The lid of a steering gearbox closes a 60 mm bore against 100 bar and steadies the output shaft's upper end. Heights are from the joint face, in mm.

The iron housing has tapped M10 holes at ±31 by ±23 from the shaft axis; the bolts are 25 long, with 2.2 washers. The 32 diameter shaft ends 4 above the joint and can be raised by 2. It runs in a bought bush, 36 outside and 20 long, which takes about 18 kN sideways. The shaft's teeth come no higher than 24 below the joint.

An M10 × 1.5 adjusting screw on the axis holds the shaft up against 8 kN. Its lock nut has a 21.6 flange and seals on the lid. The lid may be 90 by 80 in plan. Oil inside, road splash outside. Quantity: 3,000 a year.

Light weight and a clean shape in these numbers suit a gravity die casting in A356, with 2° of draft. I estimate up to 125 MPa at full pressure, still to be tested. As-cast metal yields near 90 MPa, so the cover is heat-treated to T6.

A spigot 13 mm deep centres it in the bore with 0.06 mm of play and carries an O-ring groove 2 mm deep. The bush's 36 mm seat is bored from below to 8 mm above the joint, which leaves 2 mm over the shaft at its highest. Spigot and seat are turned in one chucking, because together they place the shaft.

Above the roof, a cone-footed boss rises to 20.5 mm. It gives the screw 12.5 mm of thread in aluminium and the lock nut a flat top. The plate is 9 mm thick and the bolt lugs 10 mm, so each bolt reaches 12.8 mm into the iron.

The part in FreeCAD (millimetres):

```python
"""Top cover."""

import math

import FreeCAD as App
import Part
from FreeCAD import Vector

TOWER_R = 36
TOWER_HALF = 41.5
COVER_BOLT_X, COVER_BOLT_Y, COVER_LUG_R = 31, 23, 10.5
COVER_BOLTS = [(a * COVER_BOLT_X, b * COVER_BOLT_Y) for a in (-1, 1) for b in (-1, 1)]
BOLT_HOLE = 11
COVER_BORE = 60
LASH_D = 10
COVER_T = 9
COVER_LUG_T = 10
COVER_BOSS_H = 20.5
COVER_SPIGOT = 13
COVER_GROOVE_Z = -7
CORD_GROOVE_W = 3.4
CORD_GROOVE = 2
COVER_BOSS = [(0, COVER_T - 1), (25, COVER_T - 1), (13, 15.5, 2), (11, COVER_BOSS_H, 1.5), (0, COVER_BOSS_H)]
BUSH_D = 36
COVER_ROOF = 8
SPIGOT_PLAY = 0.03

O = Vector(0, 0, 0)
Z = Vector(0, 0, 1)


def outline(points):
    """A polygon; a third number rounds that corner."""
    corners = [Vector(p[0], 0, p[1]) for p in points]
    starts, ends, arcs = [], [], []
    for i, p in enumerate(points):
        corner = corners[i]
        start = end = corner
        arc = None
        if len(p) > 2:
            u = (corners[i - 1] - corner).normalize()
            v = (corners[(i + 1) % len(corners)] - corner).normalize()
            half = u.getAngle(v) / 2
            start = corner + u * (p[2] / math.tan(half))
            end = corner + v * (p[2] / math.tan(half))
            middle = corner + (u + v).normalize() * (p[2] / math.sin(half) - p[2])
            arc = Part.Arc(start, middle, end).toShape()
        starts.append(start)
        ends.append(end)
        arcs.append(arc)
    edges = []
    for i in range(len(points)):
        edges.append(Part.LineSegment(ends[i - 1], starts[i]).toShape())
        if arcs[i]:
            edges.append(arcs[i])
    return Part.Face(Part.Wire(edges))


def turned(points):
    """Revolves an outline about Z; ends that are off the axis are joined to it."""
    points = [(0, points[0][1])] * (points[0][0] > 0) + list(points) + [(0, points[-1][1])] * (points[-1][0] > 0)
    return outline(points).revolve(O, Z, 360)


def wall_profile(distance, side=1):
    """The drafted wall with its rounded top edge; side -1 puts the material away from the axis."""
    taper = math.radians(2)
    fillet = 1
    half = math.pi / 4 + taper / 2
    setback = fillet / math.tan(half)
    top_x = -COVER_T * math.tan(taper)
    centre_x, centre_z = top_x - setback, COVER_T - fillet
    points = [
        (0, 0),
        (top_x + setback * math.sin(taper), COVER_T - setback * math.cos(taper)),
        (centre_x + fillet * math.cos(half), centre_z + fillet * math.sin(half)),
        (centre_x, COVER_T),
    ]
    foot, start, middle, end = [Vector(distance + side * x, 0, z) for x, z in points]
    return Part.Wire([Part.LineSegment(foot, start).toShape(), Part.Arc(start, middle, end).toShape()])


def cover_plate():
    """The plate, closed from its walls, its underside and its top."""
    corner_r = 8
    side_x = TOWER_HALF - 2.5
    lug = Vector(COVER_BOLT_X, COVER_BOLT_Y, 0)

    # centres of the hollow corners beside and above the lug
    reach = COVER_LUG_R + corner_r
    beside_x = side_x + corner_r
    beside = Vector(beside_x, lug.y - math.sqrt(reach**2 - (beside_x - lug.x) ** 2), 0)
    far = TOWER_R + corner_r
    angle = math.atan2(lug.y, lug.x) + math.acos((far**2 + lug.Length**2 - reach**2) / (2 * far * lug.Length))
    above = Vector(far * math.cos(angle), far * math.sin(angle), 0)

    # centre, radius, first and last angle, side of the material; in order around the plate
    end_angle = math.degrees(angle)
    lug_first = math.degrees(math.atan2(beside.y - lug.y, beside.x - lug.x))
    lug_last = math.degrees(math.atan2(above.y - lug.y, above.x - lug.x))
    right = [
        (beside, corner_r, lug_first + 180, 180, -1),
        (lug, COVER_LUG_R, lug_first, lug_last, 1),
        (above, corner_r, end_angle + 180, lug_last + 180, -1),
    ]
    left = [
        (Vector(-c.x, c.y, 0), radius, 180 - last, 180 - first, side)
        for c, radius, first, last, side in reversed(right)
    ]
    bends = right + [(O, TOWER_R, end_angle, 180 - end_angle, 1)] + left

    walls = [wall_profile(side_x).extrude(Vector(0, 2 * beside.y, 0)).translated(Vector(0, -beside.y, 0))]
    for centre, radius, first, last, side in bends:
        wall = wall_profile(radius, side).revolve(O, Z, last - first)
        walls.append(wall.rotated(O, Z, first).translated(centre))
    walls += [wall.rotated(O, Z, 180) for wall in walls]

    faces = [face for wall in walls for face in wall.Faces]
    edges = [edge for face in faces for edge in face.Edges]
    for z in (0, COVER_T):
        rim = [e for e in edges if all(abs(v.Z - z) < 0.01 for v in e.Vertexes)]
        faces.append(Part.Face(Part.Wire(rim)))
    return Part.makeSolid(Part.Shell(faces))


def cover_body(lug_top=COVER_LUG_T, boss_outline=COVER_BOSS):
    body = cover_plate().fuse(turned(boss_outline))
    lug = turned([(COVER_LUG_R - 0.5, COVER_T - 2), (COVER_LUG_R - 0.8, lug_top)])
    for x, y in COVER_BOLTS:
        body = body.fuse(lug.translated(Vector(x, y, 0)))
    return body.removeSplitter()


r = COVER_BORE / 2 - SPIGOT_PLAY
spigot = turned([(r - 1, -COVER_SPIGOT), (r, -COVER_SPIGOT + 1), (r, 0)])
groove_base = Vector(0, 0, COVER_GROOVE_Z - CORD_GROOVE_W / 2)
groove = Part.makeCylinder(COVER_BORE / 2, CORD_GROOVE_W, groove_base).cut(
    Part.makeCylinder(COVER_BORE / 2 - CORD_GROOVE, CORD_GROOVE_W, groove_base)
)
bush_hole = Part.makeCylinder(BUSH_D / 2, COVER_SPIGOT + COVER_ROOF, Vector(0, 0, -COVER_SPIGOT))
lash_hole = Part.makeCylinder(LASH_D / 2, COVER_BOSS_H)
bolt_holes = [Part.makeCylinder(BOLT_HOLE / 2, COVER_LUG_T, Vector(x, y, 0)) for x, y in COVER_BOLTS]

result = cover_body().fuse(spigot)
for hole in [groove, bush_hole, lash_hole] + bolt_holes:
    result = result.cut(hole)
result = result.removeSplitter()
Part.show(result)
```
